Background: the outboard half of a robot's hollow left thigh closes the limb over the knee's crank and rod, and supports the crank's free end. Depths count outboard from the middle plane, where the inboard half has M4 threads round its edge.

1. On the hip axis a Ø15 crank journal runs in a needle bearing, 21 mm outside and 12 mm wide, which this part holds flush with its outer face at depth 28. Load 12 kN, along the limb; the bearing must stay square.
2. The turning crank reaches depth 15.5, and its screw heads depth 17 on a 30 mm radius.
3. 400 mm below, the knee axle, Ø15, brings 12.7 kN. The shin reaches depth 18, plus a Ø30 × 1.5 mm washer. The axle's end washer, Ø18 × 1.6 mm, is let into the outer face.
4. The half goes on last, over journal and axle together.
5. Low mass; 150 a year.
6. The knee turns from 15° forward to 117° back. The thigh stops it just beyond: the folded shin, whose back lies 18 mm behind the axle, at 117.5° on the end of the back wall, the stretched shin on the end of the nose.
7. The outer cover has two pegs, which need Ø7.5 holes 110 and 250 mm below the hip axis.

The bearing for the crank decides this part. A thin floor would tilt under 12 kN and load the needles at their edge. So the bearing sits in a Ø30 hub, 12 mm deep, and three ribs run from it to the rim. Each is about 12 mm wide at the hub, tapers to 4 mm, and stands 6.8 mm above a floor of 2.7 mm. They start at depth 18.5, clear of the crank's screw heads.

The rest is a tray milled from 7075 plate in two clampings and anodised. The knee cheek is 9.5 mm thick. The thrust washer's recess and the end washer's counterbore leave 6.85 mm of it on the axle, which bears 12,700 / (15 × 6.85) = 124 MPa, well within what 7075 takes.

Both bores are cut in one clamping, because the half has to slide over two shafts at once. The axle locates it and the journal only sets its angle, so no dowels are added. Nine M4 screws sit deep in counterbores and pull the rim tight.

CAD program (build123d, mm):

```python
"""Left outer thigh."""

import math
from dataclasses import dataclass, replace
from build123d import *

X, Y, Z = Vector(1, 0, 0), Vector(0, 1, 0), Vector(0, 0, 1)
PITCH = {2: 0.4, 2.5: 0.45, 3: 0.5, 4: 0.7, 5: 0.8, 6: 1.0}
CLEARANCE = {2: 2.3, 2.5: 2.9, 2.9: 3.4, 3: 3.4, 4: 4.5, 5: 5.5, 6: 6.6}
HEADS = {  # diameter, height, key
    "ISO4762": {2: (3.8, 2, 1.5), 2.5: (4.5, 2.5, 2), 3: (5.5, 3, 2.5), 4: (7, 4, 3), 5: (8.5, 5, 4)},
    "ISO7380": {4: (7.6, 2.2, 2.5), 6: (10.5, 3.3, 4)},
    "DIN7984": {5: (8.5, 3.5, 3)},
    "TAPPING": {2.9: (5.5, 2.4, 2)},
}


@dataclass(frozen=True)
class Screws:
    """A set of like screws: the heads bear on the points and look along way; the thread starts grip under them."""
    d: float
    length: float
    grip: float
    way: Vector
    points: list
    kind: str = "ISO4762"


def circle_points(pcd, count, start=0.0, z=0.0):
    turns = [math.radians(start + 360 * k / count) for k in range(count)]
    return [(pcd / 2 * math.cos(t), pcd / 2 * math.sin(t), z) for t in turns]


def facing(origin, z_dir, x_dir=None):
    return Location(Plane(origin=origin, x_dir=x_dir, z_dir=z_dir))


THIGH = 400
RANGES = {  # of the left side, from straight legs, hanging upper arms and level forearms
    "waist": (-135, 135), "hip yaw": (-25, 25), "hip roll": (-25, 25), "hip pitch": (-180, 145), "knee": (-15, 117), "ankle": (-50, 30),
    "shoulder pitch": (-164, 164), "shoulder roll": (-19, 178), "shoulder yaw": (-74, 255), "elbow": (-72, 150),
}
SLIP = 0.04
SPLIT = 0.5
CUP_IN_ALLOY = 0.03
END_PLAY = 0.05
CORNER = 4.2  # inside corners of pockets, for an 8 mm cutter
PEG_HOLE = 7.5


@dataclass(frozen=True)
class Core:
    """Axial stack and rotor shaft, shared by the drives of one length."""
    name: str
    nose: float  # output face above the housing
    pilot: float  # how deep the carrier sits in its link
    race_top: float
    race_bottom: float
    gear_bottom: float
    plate_bottom: float
    floor: float
    back: float
    end: float
    cap_floor: float
    pitch: float  # of the retainer's thread
    bearing: tuple  # name, bore, inner ring, outside, width
    spacer: float  # between the rotor's two bearings
    magnets: float  # thickness of the rotor's magnets and yoke
    tube: tuple  # outside, bore
    faces: tuple  # tooth widths of the input and the output stage
    key: tuple  # cross pins through housing and ring gear: diameter, length, height, count
    screw: float  # of cap and board
    screw_angles: tuple  # of the board's screws
    notch: float  # width of the cable notch
    cap_step: float  # round the cap's end, for the heads of its screws
    terminal: tuple  # of the stator: diameter, pitch
    disc: tuple  # nonius disc of the output encoder: outside, pole pairs, radius of its sensor
    ring: tuple  # magnet ring of the rotor encoder: bore, outside; its sensor lies under the outer edge
    bush: float  # hole in the board for the cable bush
    plug_hole: float  # in the link, wide enough for the plug of the drive's lead


@dataclass(frozen=True)
class Drive:
    name: str
    size: str  # drives of one size share motor, bearing plate, collar and board
    core: Core
    d: float
    race: tuple  # crossed roller bearing: bore, outside
    seal: tuple
    stages: tuple  # input and output: module, teeth of the sun, teeth of the ring
    stator: tuple  # outside, bore
    bolts: tuple  # output face: thread, pitch circle, count, depth
    dowel: float
    cap_screws: int
    motor: tuple  # peak N m, and the phase current's amplitude that gives it, A
    hollow: tuple  # in the carrier's face: diameter, depth
    planet_pin: tuple  # diameter, and depth in the carrier
    grams: tuple  # stator, output bearing
    rating: float  # static, of the output bearing, kN
    front: str  # drives of one front share output bearing and retainer
    nut: float  # thread of the lock nut on the carrier; the bearing passes over it to its seat

    @property
    def gear_seat(self):
        return self.stator[0] + (1 if self.size == "Small" else 2)

    @property
    def ratio(self):
        return round(math.prod(1 + ring / sun for _, sun, ring in self.stages), 2)

    @property
    def pitch_circles(self):
        return [(module * sun, module * ring) for module, sun, ring in self.stages]

    @property
    def pilot_d(self):
        return self.nut - 1


LEG_CORE = Core(
    "Leg", 3, 2, -8, -16, -30, -31.5, -58, -61, -74.5, 1, 1, ("6803", 17, 19.9, 26, 5), spacer=7, magnets=3.8, tube=(14, 13), faces=(3.1, 7.5), key=(5, 6, -23, 6),
    screw=2.5, screw_angles=(22, 158, 230, 310), notch=17, cap_step=3, terminal=(3, 21.7), disc=(30, 32, 11.25), ring=(34, 41), bush=16, plug_hole=20,
)
KNEE_WIDER = 2  # the knee's output bearing is so much wider toward the front, where its lock nut takes the room of a pilot: dowels centre the crank
KNEE_CORE = replace(LEG_CORE, nose=LEG_CORE.nose - KNEE_WIDER, pilot=LEG_CORE.pilot - KNEE_WIDER, race_top=LEG_CORE.race_top + KNEE_WIDER)
HIP = Drive("Hip", "Large", LEG_CORE, 104, (80, 96), (84, 92), ((0.5, 42, 178), (1, 40, 84)), (94, 76), (5, 60, 8, 11), 6, 4, (14.7, 111), (48, 14), (10, 12), (360, 125), 11, "Large", 75)
KNEE = replace(
    HIP, name="Knee", core=KNEE_CORE, d=107, race=(80, 100), stages=(HIP.stages[0], (1, 20, 84)), bolts=(5, 60, 8, 15), dowel=8, hollow=(28, 14), planet_pin=(14, 12),
    grams=(360, 200), rating=25, front="Knee",
)
KNEE_FLANGE_CIRCLE = 116
KNEE_FLANGE_DOWELS = [p[:2] for p in circle_points(KNEE_FLANGE_CIRCLE, 4, 45)]  # 5 mm; hip and knee together, 580 N m, with 127 MPa
THIGH_HALF, THIGH_WALL, THIGH_FLOOR, THIGH_CHEEK, THIGH_EDGE = 28, 3.5, 25.3, 18.5, 4
KNEE_NOSE = 56
NOSE_END = -435
KNEE_STOP = RANGES["knee"][1] + 0.5  # the folded shin lies flat on the end of the thigh's back wall, before the rod can touch the axle
THIGH_ARCS = [(0, 0, 66), (-136, -150, -120), (-216, -290, -200), (0, -THIGH, 26), (38, -430, 8), (0, -THIGH, KNEE_NOSE)]
KNEE_CHEEK = 40  # the cheeks are solid up to so far above the axle
THIGH_BOSSES = [(0, 60), (-60, 0), (60, 0), (58, -70), (56, -150), (54, -230), (52, -305), (-10, -165), (-10, -245)]
THIGH_SCREWS = Screws(4, 16, 8, Y, [(x, 8, z) for x, z in THIGH_BOSSES])
KNEE_FLANGE_SCREWS = Screws(4, 12, 6, Y, [(x, 6 - THIGH_HALF, z) for x, z, _ in circle_points(KNEE_FLANGE_CIRCLE, 8, 22.5)])
KNEE_NEEDLES = (15, 21, 12, 16)
JOURNAL_HUB, JOURNAL_RIB = KNEE_NEEDLES[1] + 9, (14, 4)  # in the outer thigh: diameter; width of its ribs at the hub and at the wall
JOURNAL_RIB_ENDS = [THIGH_BOSSES[0], (64, -54), (-46, -56)]
KNEE_THRUST = (30, 1.5)
KNEE_END = (18, 1.6)
KNEE_SLOT = (11, -352, -348)  # in the front of the thigh: half width, from z, to z
THIGH_PEGS = [(36, -110), (34, -250)]
SHIN_HALF = 18
SHIN_BACK = 18
SKETCH_PLANES = {"x": (Plane.YZ, X), "y": (Plane.XZ, Y), "z": (Plane.XY, Z)}
FAR = 900


def outline(*corners):
    """A polygon; a third number rounds that corner."""
    with BuildSketch() as sketch:
        with BuildLine():
            Polyline(*[c[:2] for c in corners], close=True)
        make_face()
        for u, v, radius in (c for c in corners if len(c) > 2):
            fillet(sketch.vertices().sort_by_distance((u, v, 0))[0], radius)
    return sketch.sketch


def box(u0, u1, v0, v1, radius=0):
    return outline(*[(*c, radius) if radius else c for c in ((u0, v0), (u1, v0), (u1, v1), (u0, v1))])


def discs(d, *centres):
    with BuildSketch() as sketch:
        with Locations(*(centres or [(0, 0)])):
            Circle(d / 2)
    return sketch.sketch


def wrap(arcs, inset=0.0):
    """Arcs (u, v, radius) joined by tangents, anticlockwise; a negative radius is a hollow."""
    arcs = [(Vector(u, v), r - inset) for u, v, r in arcs]
    normals = [math.atan2((b - a).Y, (b - a).X) - math.acos((ra - rb) / (b - a).length) for (a, ra), (b, rb) in zip(arcs, arcs[1:] + arcs[:1])]

    def on(arc, angle):
        return arc[0] + Vector(math.cos(angle), math.sin(angle)) * arc[1]

    with BuildSketch() as sketch:
        with BuildLine():
            for k, arc in enumerate(arcs):
                sweep = (normals[k] - normals[k - 1]) % math.copysign(math.tau, arc[1])
                ThreePointArc(on(arc, normals[k - 1]), on(arc, normals[k - 1] + sweep / 2), on(arc, normals[k]))
                Line(on(arc, normals[k]), on(arcs[(k + 1) % len(arcs)], normals[k]))
        make_face()
    return sketch.sketch


def pocket(region, *islands, radius=CORNER):
    """The region less its islands, with the cutter's radius in the corners where they meet."""
    with BuildSketch() as sketch:
        add(region)
        for island in islands:
            add(island, mode=Mode.SUBTRACT)
        drawn = [Vector(v) for shape in (region, *islands) for v in shape.vertices()]
        edges = sketch.edges()

        def sharp(vertex):
            a, b = [e.tangent_at(t) for e in edges for t in (0, 1) if (e.position_at(t) - Vector(vertex)).length < 1e-4]
            return a.cross(b).length > 0.02 and all((Vector(vertex) - p).length > 1e-4 for p in drawn)

        fillet([v for v in sketch.vertices() if sharp(v)], radius)
    return sketch.sketch


def pad(sketch, axis, start=-FAR, end=FAR, mode=Mode.ADD):
    """Extrudes a sketch along an axis. Its coordinates are the other two: y, z or x, z or x, y."""
    plane, way = SKETCH_PLANES[axis]
    return extrude(Pos(way * min(start, end)) * (plane * sketch), abs(end - start), dir=way, mode=mode)


def cut(sketch, axis, start=-FAR, end=FAR):
    pad(sketch, axis, start, end, Mode.SUBTRACT)


def turn(profile, places=(Location(),), mode=Mode.ADD):
    """Revolves a profile of (diameter, z) about the Z axis of each place; a third number rounds that corner."""
    solid = revolve(Plane.XZ * outline(*[(d / 2, *more) for d, *more in profile]), Axis.Z, mode=Mode.PRIVATE)
    add([place * solid for place in places], mode=mode)


def sleeve(bore, outside, z0, z1, edge=0.0):
    """The profile of a ring or pin, its outer edges chamfered."""
    rim = [(outside - 2 * edge, z0), (outside, z0 + edge), (outside, z1 - edge), (outside - 2 * edge, z1)] if edge else [(outside, z0), (outside, z1)]
    return [(bore, z0), *rim, (bore, z1)]


def drill_point(d, z):
    return [(d, z), (0, z - d / 2 / math.tan(math.radians(59)))]


def seats(screws):
    return [facing(p, screws.way) for p in screws.points]


def clear(screws, counterbore=0.0):
    """Clearance holes, counterbored so far above the heads' seats."""
    hole, head = CLEARANCE[screws.d], HEADS[screws.kind][screws.d][0] + 0.5
    top = [(0, counterbore), (head, counterbore), (head, 0)] if counterbore else [(0, 0)]
    turn([*top, (hole, 0), (hole, -screws.grip), (0, -screws.grip)], seats(screws), Mode.SUBTRACT)


def tap(screws, through=0.0):
    """Tapped holes: blind, or through so much metal. Thread-forming screws get a pilot hole."""
    d, top = screws.d, -screws.grip
    if screws.kind == "TAPPING":
        profile = sleeve(0, 2.3, -screws.length - 1, top)
    elif through:
        profile = sleeve(0, d, top - through, top + SPLIT)
    else:
        core, end = d - PITCH[d], -screws.length - 2 * PITCH[d]
        profile = [(0, top), (d, top), (d, end), (core, end), *drill_point(core, end - 2 * PITCH[d])]
    turn(profile, seats(screws), Mode.SUBTRACT)


def rim(part, axis, index):
    """The outer edges of a part's first or last face along an axis."""
    return part.faces().filter_by(axis).sort_by(axis)[index].outer_wire().edges()


def end_seat(end, centre, face):
    """The counterbore for an axle's head or end washer, in the face at that y."""
    d, thickness = end
    cut(discs(d + 0.5, centre), "y", face - math.copysign(thickness, face), face)


def journal_ribs():
    """The hub of the crank's journal, and the three ribs that keep it square under the rod's force."""
    root, tip = JOURNAL_RIB
    return [discs(JOURNAL_HUB), *[wrap([(0, 0, root / 2), (*end, tip / 2)]) for end in JOURNAL_RIB_ENDS]]


side = 1

with BuildPart() as part:
    pad(wrap(THIGH_ARCS), "y", 0, side * THIGH_HALF)
    chamfer(rim(part, Axis.Y, -1 if side > 0 else 0), THIGH_EDGE)
    room, lands = wrap(THIGH_ARCS, THIGH_WALL), discs(11, *THIGH_BOSSES)
    cut(pocket(room, lands), "y", 0, side * THIGH_CHEEK)
    floor, ribs = (THIGH_FLOOR, journal_ribs()) if side > 0 else (KNEE_FLANGE_SCREWS.points[0][1], [])
    cut(pocket(room, lands, box(-99, 99, -499, KNEE_CHEEK - THIGH), *ribs), "y", 0, floor)
    cut(outline((-60, -375), (20, -375), (20, -422), (41, -422), (41, NOSE_END), (80, NOSE_END), (80, -460), (-60, -460)), "y", 0, side * THIGH_CHEEK)
    cut(Pos(0, -THIGH) * Rot(0, 0, -KNEE_STOP) * box(-SHIN_BACK, 0, -60, 0), "y", 0, side * THIGH_CHEEK)  # this face and the nose's end stop the knee
    cut(box(40, 99, *KNEE_SLOT[1:]), "y", 0, side * KNEE_SLOT[0])
    if side < 0:
        cut(pocket(room, lands, box(-99, 99, -499, KNEE_CHEEK - THIGH), box(-99, 99, -84, 99)), "y", 0, -THIGH_FLOOR)
        cut(discs(KNEE.d + 2 * SLIP), "y")
        clear(KNEE_FLANGE_SCREWS)
        cut(discs(5, *KNEE_FLANGE_DOWELS), "y")
        tap(THIGH_SCREWS)
    else:
        pad(discs(JOURNAL_HUB), "y", THIGH_HALF - KNEE_NEEDLES[2], THIGH_FLOOR)
        cut(discs(KNEE_NEEDLES[1] - CUP_IN_ALLOY), "y")
        clear(THIGH_SCREWS, 30)
    cut(discs(KNEE_NEEDLES[0], (0, -THIGH)), "y")
    cut(discs(KNEE_THRUST[0] + 0.5, (0, -THIGH)), "y", 0, side * (SHIN_HALF + END_PLAY + KNEE_THRUST[1]))
    end_seat(KNEE_END, (0, -THIGH), side * THIGH_HALF)
    cut(discs(PEG_HOLE, *THIGH_PEGS), "y")

result = part.part
```
